We need the upright that carries a robot's camera. Datum: the middle of its lower end, on the deck; x to the right seen from the front.

- Two 45 mm wide feet, 20 mm apart, grip it front and back: M5 bolts at x = ±10.5, z = 21.
- Boom on the front: M4 bolts at x = ±12.5, z = 496. On the back their nuts sit on a plate, 45 wide, 20 high and 3 mm thick, which leads their pull into the side walls.
- Camera bracket on the front, 45 wide, up to z = 941: a 1/4 inch screw at x = -7.5, z = 919 and an M5 at x = 5.5, z = 907. Both come from behind in 10 mm sleeves that bear on the front wall's inside.
- Stop box on the back: 3.5 mm tapping screws at x = ±13, z = 623 and 687.
- Its 4 mm lead enters the back at z = 639, runs inside, and leaves at z = 115. The grommets need 7 mm holes.

Worst load: 50 N fore or aft at the top. 20 a year.

A lead inside and flat parts on both faces ask for a box section. I take 6063 tube, 45 x 20 x 2 mm, which fits the feet and the bracket, and saw it to 967 mm, a little above the camera bracket.

The feet's bolt holes are the weakest place, since they take 11 mm out of both wide walls where the bending is greatest. There 50 x 946 = 47,300 N mm acts on 1,210 mm³, which gives 39 MPa; 6063-T6 yields at about 170.

All holes are drilled from the back in one jig, so their positions agree. Bolts for feet and boom pass right through. At the two camera screws the rear wall is opened to 10.3 mm for the sleeves, so those screws clamp the front wall alone and can't crush the tube. Lead holes and the 2.8 mm pilots go through the rear wall only. Powder coat finishes it.

The part in build123d (millimetres):

```python
"""Mast."""

from build123d import *

HALF = 200  # half width
WALL_TOP = 252
DECK_T = 3
DECK_TOP = WALL_TOP + DECK_T
CLEAR = {3: 3.4, 4: 4.5, 5: 5.5, 6: 6.6, 8: 9}  # clearance holes
LEAD_HOLE = 7
MAST_W, MAST_D, MAST_WALL, MAST_TOP = 45, 20, 2, 1222
MAST_X = -HALF + MAST_W / 2
FOOT_BOLT_Z = 21
FOOT_BOLT_PITCH = 21
BOOM_Z = 751
BOOM_BOLT_PITCH = 25
TUBE_R = 2
SLEEVE_PLAY = 0.3  # in the wall through which a sleeve goes in
MAST_SLEEVE = (10, CLEAR[6], MAST_D - MAST_WALL)
CAMERA, CAMERA_Z = (40, 36, 50), 1149
CAMERA_PIN = (5.5, -12)
HEAD_X = -185
CAMERA_SCREW_Z = CAMERA_Z + CAMERA[2] / 2
STOP_BOX = (36, 50, 84)
STOP_BOX_Z = 910
STOP_EAR = 14
STOP_SCREW_GRID = (26, STOP_BOX[1] + STOP_EAR)
STOP_PILOT = 2.8
STOP_LEAD_DROP = 16
STOP_LEAD_Z = 370
SIDES = (-1, 1)


def facing(at, way, x=None):
    """A place whose z axis points that way."""
    return Location(Plane(origin=at, z_dir=way, x_dir=x))


def grid(x, y, centre=(0, 0)):
    return [(centre[0] + i * x / 2, centre[1] + j * y / 2) for i in SIDES for j in SIDES]


FOOT_BOLTS = [(MAST_X + s * FOOT_BOLT_PITCH / 2, DECK_TOP + FOOT_BOLT_Z) for s in SIDES]
STOP_LEAD_HOLES = [(MAST_X, STOP_BOX_Z - STOP_LEAD_DROP), (MAST_X, STOP_LEAD_Z)]
BOOM_BOLTS = [(MAST_X + s * BOOM_BOLT_PITCH / 2, BOOM_Z) for s in SIDES]
CAMERA_PIN_AT = (MAST_X + CAMERA_PIN[0], CAMERA_SCREW_Z + CAMERA_PIN[1])


def box_section(w, h, wall):
    with BuildSketch() as section:
        RectangleRounded(w, h, TUBE_R)
        if TUBE_R > wall:
            RectangleRounded(w - 2 * wall, h - 2 * wall, TUBE_R - wall, mode=Mode.SUBTRACT)
        else:
            Rectangle(w - 2 * wall, h - 2 * wall, mode=Mode.SUBTRACT)
    return section.sketch


def mast_holes():
    """Diameter, x and z from the middle of the mast's lower end, and depth from its back."""
    camera, rear_wall = (HEAD_X, CAMERA_SCREW_Z), 2 * MAST_WALL
    holes = [(CLEAR[5], [*FOOT_BOLTS, CAMERA_PIN_AT], MAST_D), (CLEAR[4], BOOM_BOLTS, MAST_D), (CLEAR[6], [camera], MAST_D), (MAST_SLEEVE[0] + SLEEVE_PLAY, [CAMERA_PIN_AT, camera], rear_wall),
             (LEAD_HOLE, STOP_LEAD_HOLES, rear_wall), (STOP_PILOT, grid(*STOP_SCREW_GRID, (MAST_X, STOP_BOX_Z)), rear_wall)]
    return [(d, x - MAST_X, z - DECK_TOP, depth) for d, points, depth in holes for x, z in points]


with BuildPart() as mast:
    extrude(box_section(MAST_W, MAST_D, MAST_WALL), MAST_TOP - DECK_TOP)
    for d, x, z, depth in mast_holes():
        with Locations(facing((x, MAST_D / 2, z), (0, 1, 0))):
            Hole(d / 2, depth)

result = mast.part
```
